This part joins a rubber tyre to the drive of a small balancing robot, at 6,000 a year. Measured outward from its inner face, the drive ends in a 12 mm hexagon from 6.5 to 12.5 mm with an M4 thread 4.4 mm deep in its end, for a screw 6 mm long with a head 8 mm across and 3.1 mm high. The tyre is 26 mm wide and 65 mm in diameter; its two beads, 1.6 mm thick with a 48.4 mm opening, lie 1.2 mm in from each face under a recess 52.2 mm in diameter, and a foam ring 20 mm wide with a 50 mm bore sits between them. The wheel carries up to 55 N and must stand a 1 N m twist, and the screw head may not project past the outer face.

ABS suits the volume, moulds cleanly and takes paint, here blue. The bead grooves lie behind 52 mm lips and can't be drawn along the axle, so two slides form the outside, while core and cavity form the rest with 1° of draft, or half that in the hexagon socket.

The hub has a hexagon socket 12.2 mm across flats and 5 mm deep, with a lead-in cone. Its wall is about 1.5 mm at the hexagon's corners. The web behind it is 2 mm thick, so the 6 mm screw gets 4 mm of thread and stops short of the bottom. A 13 mm recess sinks the head well inside the outer face.

Ten spokes in five pairs, 2 mm wide and 5.5 mm deep, link hub and barrel. Thin sections like these cool evenly with the barrel's wall of about 2 mm. Their windows have 0.6 mm corner radii to ease the stress at the roots.

The part in CadQuery (millimetres):

```python
"""Rim."""

import cadquery as cq
from math import asin, atan2, cos, degrees, radians, sin, tan

SIDES = (-1, 1)
TYRE_W = 26
TRACK = 166
SIDEWALL = 2.8
RIM_D, RIM_LIP, RIM_BORE = 52, 1.2, 45.4
BEAD_D, BARREL_D = 48.4, 50
SPOKE_PAIRS, SPOKE_W, SPOKE_Z, SPOKE_H, SPOKE_SPREAD, SPOKE_RING, ROOT_R = 5, 2, 19, 5.5, 9, 0.15, 0.6
HUB_D, HUB_Z, HUB_TOP, HUB_WEB, HUB_RECESS = 17.6, 7.5, 25, 2, 13
HEX_AF, HEX_PLAY = 12, 0.2  # 12 mm model-car wheel hexagon
DRAFT = 1
COUPLING_X = 64.5
COUPLING_L = 18
WHEEL_X = (TRACK - TYRE_W) / 2
HUB_SEAT = COUPLING_X + COUPLING_L - WHEEL_X
M4_CLEAR = 4.5


def polar(radius, angle):
    return radius * cos(radians(angle)), radius * sin(radians(angle))


def bearing(start, end):
    return degrees(atan2(end[1] - start[1], end[0] - start[0]))


slope = tan(radians(DRAFT))
bore, hub, groove = RIM_BORE / 2, HUB_D / 2, SIDEWALL + 0.1
web_top = HUB_SEAT + HUB_WEB

seat = [(RIM_D / 2, 0), (RIM_D / 2, RIM_LIP - 0.1), (BEAD_D / 2, RIM_LIP), (BEAD_D / 2, groove), (BARREL_D / 2, groove + 0.1)]
waist = (bore, SPOKE_Z)
low, high = (bore + SPOKE_Z * slope, 0), (bore + (TYRE_W - SPOKE_Z) * slope, TYRE_W)
barrel = (
    cq.Sketch()
    .polygon([waist, low, *seat, *[(r, TYRE_W - z) for r, z in seat[::-1]], high, waist])
    .vertices(cq.selectors.NearestToPointSelector((*low, 0)))
    .fillet(0.8)
    .reset()
    .vertices(cq.selectors.NearestToPointSelector((*high, 0)))
    .fillet(0.8)
    .reset()
)
rim = cq.Workplane("XZ").placeSketch(barrel).revolve(360, (0, 0, 0), (0, 1, 0))
disc = cq.Workplane("XY", origin=(0, 0, SPOKE_Z)).circle(bore + 1).circle(hub - 1).extrude(SPOKE_H)
rim = rim.union(disc)

# what is left between the windows are the spokes
root, tip = (hub - 1.5, SPOKE_W), polar(bore + 0.9, SPOKE_SPREAD * 1.4)
heading = bearing(root, tip)
lean = root[1] * cos(radians(heading)) - root[0] * sin(radians(heading))  # from the axis to the spoke's centre line


def window(side, z):
    """Outline at height z: side -1 lies within a pair of spokes, side 1 between two pairs."""
    inset = (SPOKE_Z + SPOKE_H - z) * slope
    inner, outer = hub + SPOKE_RING + inset, bore - SPOKE_RING - inset
    edge = lean + side * (SPOKE_W / 2 + inset)
    a, b = (heading + degrees(asin(edge / r)) for r in (inner, outer))
    middle = 0 if side < 0 else 180 / SPOKE_PAIRS
    outline = (
        cq.Workplane("XY", origin=(0, 0, z))
        .moveTo(*polar(inner, a))
        .lineTo(*polar(outer, b))
        .threePointArc(polar(outer, middle), polar(outer, 2 * middle - b))
        .lineTo(*polar(inner, 2 * middle - a))
        .threePointArc(polar(inner, middle), polar(inner, a))
        .close()
        .val()
    )
    return outline.fillet2D(ROOT_R - inset, outline.Vertices())


for s in SIDES:
    opening = cq.Solid.makeLoft([window(s, SPOKE_Z + SPOKE_H), window(s, SPOKE_Z)], True)
    for i in range(SPOKE_PAIRS):
        rim = rim.cut(cq.Workplane(obj=opening).rotate((0, 0, 0), (0, 0, 1), i * 360 / SPOKE_PAIRS - 90))

# hub
points = [(M4_CLEAR / 2, HUB_Z), (hub - (SPOKE_Z - HUB_Z) * slope, HUB_Z), (hub, SPOKE_Z), (hub - (HUB_TOP - SPOKE_Z) * slope, HUB_TOP),
          (HUB_RECESS / 2 + (HUB_TOP - web_top) * slope, HUB_TOP), (HUB_RECESS / 2, web_top), (M4_CLEAR / 2, web_top)]
boss = (
    cq.Sketch()
    .polygon([*points, points[0]])
    .vertices(cq.selectors.NearestToPointSelector((HUB_RECESS / 2, web_top, 0)))
    .fillet(ROOT_R)
    .reset()
)
rim = rim.union(cq.Workplane("XZ").placeSketch(boss).revolve(360, (0, 0, 0), (0, 1, 0)))

# socket for the coupling's hexagon
socket_af = HEX_AF + HEX_PLAY
mouth_af = socket_af + 2 * (HUB_SEAT - HUB_Z) * tan(radians(DRAFT / 2))
socket = (
    cq.Workplane("XY", origin=(0, 0, HUB_Z))
    .polygon(6, mouth_af / cos(radians(30)))
    .workplane(offset=HUB_SEAT - HUB_Z)
    .polygon(6, socket_af / cos(radians(30)))
    .loft(ruled=True)
)
rim = rim.cut(socket)

# lead-in
lead_in = cq.Solid.makeCone(HEX_AF / 2 + 0.8, HEX_AF / 2 - 0.2, 1, pnt=cq.Vector(0, 0, HUB_Z))
rim = rim.cut(cq.Workplane(obj=lead_in))

result = rim
```
